The front of a lifting rail rests on a roller that travels 140 mm along it as the lift goes up and down. Design the piece under the rail that guides this roller and also stops the rail from being pulled up off it. The roller is 22 mm across and 12 wide, with a 28 mm flange that runs beside the piece, toward the robot's middle, and its axis runs 15 mm below the flat stainless rail. The arm that carries the roller runs along the piece's other side, 1 mm from it, and passes 2 mm under the rail. The drive's end stops can give 1.3 mm more at each end.

If someone pulls the rail's nose upward, the roller holds it down with up to 470 N at one end of the travel and 365 N in the middle. With the lift down, another arm rises to 39 mm below the rail near the rear end of the travel, and to 34.8 mm when the end stop gives its 1.3 mm. Two per robot, 2,000 a year.

A closed slot guides the roller both ways. It is 166 mm long: 140 of travel, 22 of roller and 2 spare at each end, more than the stops give. It is 22.5 mm high, so the roller touches one side at a time and can roll.

The plate is 12 mm thick, as wide as the roller. Above the slot 4 mm is enough, because the rail backs it. The strip below has to bridge the slot alone. With 365 N in the middle, held at both ends, it sees 365 × 166/8 = 7.6 Nm; 6.5 mm of height gives 90 MPa. That makes the piece 33 mm deep, clear of the arm at 39, and still clear by 1.8 mm when the end stop gives and the arm comes to 34.8.

I use 304 so that it welds to the rail. The weld goes round the two ends only: along the inner side it would foul the roller's flange, which passes 1 mm under the rail, and along the outer side the roller's arm, which passes 2 mm under it. The outline is laser-cut, but the slot is milled, since the roller would feel a cut edge's ridges.

The model, in FreeCAD:

```python
"""Roller track. The origin lies on the roller's axis at mid-travel, with y up; the rail's underside is at y = 15."""

import FreeCAD as App
import Part
from FreeCAD import Vector

RAISED_X, LOWERED_X = 53, 193
RAIL_RISE = 15
ROLLER_D = 22
ROLLER_W = 12
ROLLER_PLAY = 0.5
TRACK_L, TRACK_H, OVERRUN = 177, 33, 2  # the slot runs on further than the stop buffers give


def upright_edges(shape):
    return [e for e in shape.Edges if e.BoundBox.ZLength > ROLLER_W / 2]


track = Part.makeBox(TRACK_L, TRACK_H, ROLLER_W, Vector(-TRACK_L / 2, RAIL_RISE - TRACK_H, 0))
track = track.makeFillet(3, [e for e in upright_edges(track) if e.CenterOfMass.y < 0])

slot_l = LOWERED_X - RAISED_X + ROLLER_D + 2 * OVERRUN
slot_h = ROLLER_D + ROLLER_PLAY
slot = Part.makeBox(slot_l, slot_h, ROLLER_W, Vector(-slot_l / 2, -ROLLER_PLAY / 2 - slot_h / 2, 0))
slot = slot.makeFillet(7, upright_edges(slot))

result = track.cut(slot)
Part.show(result)
```
